- The turning middle of an upright lamp swivel, 16 mm across; it carries a horizontal arm.
- Datum: the upper bearing's lower face, z up. The lower bearing's face is at z = -42.
- Upper bearing: 13 mm seat 1.8 deep, then 8.5 mm bore to z = 14. A 0.5 mm thrust washer lies under it.
- On the bearing's floor at z = 14 sit a keyed washer with a 7.1 mm wide slot, two springs of 8.2 mm bore and an M8 x 0.75 nut, 5.6 high together. They pull up with 690 N.
- Lower bearing: 10.5 mm bore, 5 deep. It must not load the hub along the axis.
- Arm: steel tube 12 x 1.5, midway between the bearings, bringing 21 N m at worst.
- Leads in a 3.6 mm sleeve come up from below and turn into the arm.
- 20,000 a year.

The upper end has to hold the preload while the lower end only guides. I turn the hub in one piece from S355 bar, since it takes the arm's full moment and is brazed.

The body is 41 mm long, which leaves a 0.5 mm seam at each end. Above its shoulder stand a 12.92 mm pilot, an 8.42 mm journal and an M8 x 0.75 thread with flats 7 apart, which turn the keyed washer. This pivot is solid, as no leads pass it. Below, a 10.42 mm spigot, 5 long, slides freely in its bearing.

The arm enters a 12.1 mm hole that stops 2.5 mm short of the axis, with 0.1 of play for braze. A 9 mm bore runs on past the axis and meets a 7 mm bore from below, so the leads turn in a wide bend. The lower mouth is chamfered.

The part in FreeCAD (millimetres):

```python
"""Barrel hub. z = 0 is its upper shoulder, 0.5 below the upper bearing's lower face."""

from math import radians, tan

import FreeCAD as App
import Part
from FreeCAD import Vector

BARREL_D = 16
BARREL_EDGE = 0.3
HUB_L = 42
SEAM = 0.5
WIDE_BORE = 7
MOUTH = 0.5
CHAMBER_D, JOURNAL_D, SEAT_D, SEAT_PLAY, END_PLAY = 13, 8.5, 10.5, 0.08, 0.3
PILOT_L = 2
HUB_SPIGOT = 5
TOP_LAND = 14
PIVOT_THREAD = 8
PIVOT_FLATS = 7
KEY_T = 1
RING_NUT_H = 3
DISC_FITTED = 0.8
ARM_D = 12
ARM_WALL, ARM_SEAT, BRAZE_PLAY = 1.5, 2.5, 0.1
STEM_L = 23
ARM_BORE = ARM_D - 2 * ARM_WALL
HUB_BODY = HUB_L - 2 * SEAM
PACK_L = KEY_T + 2 * DISC_FITTED + RING_NUT_H


def profile(*points):
    """A flat face in the XZ plane, from (x, z) corners."""
    corners = [Vector(x, 0, z) for x, z in points]
    return Part.Face(Part.makePolygon(corners + corners[:1]))


def turned(*points):
    """A solid of revolution about z, from (radius, z) corners."""
    return profile(*points).revolve(Vector(0, 0, 0), Vector(0, 0, 1), 360)


def drill_point(d):
    return d / 2 / tan(radians(59))


def drilled(d, z, floor):
    """A radial drilled hole that keeps its diameter down to `floor` from the axis."""
    half = profile((floor - drill_point(d), z), (floor, z + d / 2), (STEM_L, z + d / 2), (STEM_L, z))
    return half.revolve(Vector(0, 0, z), Vector(1, 0, 0), 360)


def barrel(length):
    """Down from its seam at z = 0."""
    r = BARREL_D / 2
    return turned(
        (0, 0),
        (r - BARREL_EDGE, 0),
        (r, -BARREL_EDGE),
        (r, BARREL_EDGE - length),
        (r - BARREL_EDGE, -length),
        (0, -length),
    )


def pivot(land, pilot):
    """Stands on a shoulder at z = 0: pilot, journal, and the nut's thread with two flats for the keyed washer."""
    journal, tip = SEAM + land - END_PLAY, SEAM + land + PACK_L
    r = PIVOT_THREAD / 2
    thread = turned((0, 0), (r, 0), (r, tip - MOUTH), (r - MOUTH, tip), (0, tip))
    flats = Part.makeBox(PIVOT_FLATS, BARREL_D, tip, Vector(-PIVOT_FLATS / 2, -BARREL_D / 2, 0))
    return thread.common(flats).multiFuse([
        Part.makeCylinder((JOURNAL_D - SEAT_PLAY) / 2, journal),
        Part.makeCylinder((CHAMBER_D - SEAT_PLAY) / 2, pilot),
    ])


def wire_corner(bore, mouth, z):
    """Takes an arm at z. Its bore runs on past the axis, so that the leads from `mouth` turn in a wide bend."""
    lead = turned(
        (0, mouth),
        (bore / 2 + MOUTH, mouth),
        (bore / 2, mouth + MOUTH),
        (bore / 2, z),
        (0, z + drill_point(bore)),
    )
    return lead.fuse(drilled(ARM_D + BRAZE_PLAY, z, ARM_SEAT)).fuse(drilled(ARM_BORE, z, -ARM_SEAT))


seat_r = (SEAT_D - SEAT_PLAY) / 2
bottom = -HUB_BODY - HUB_SPIGOT
spigot = turned((0, 0), (seat_r, 0), (seat_r, bottom + BARREL_EDGE), (seat_r - BARREL_EDGE, bottom), (0, bottom))

result = (
    spigot.fuse(barrel(HUB_BODY))
    .fuse(pivot(TOP_LAND, PILOT_L))
    .removeSplitter()
    .cut(wire_corner(WIDE_BORE, bottom, -HUB_BODY / 2))
    .removeSplitter()
)
Part.show(result)
```
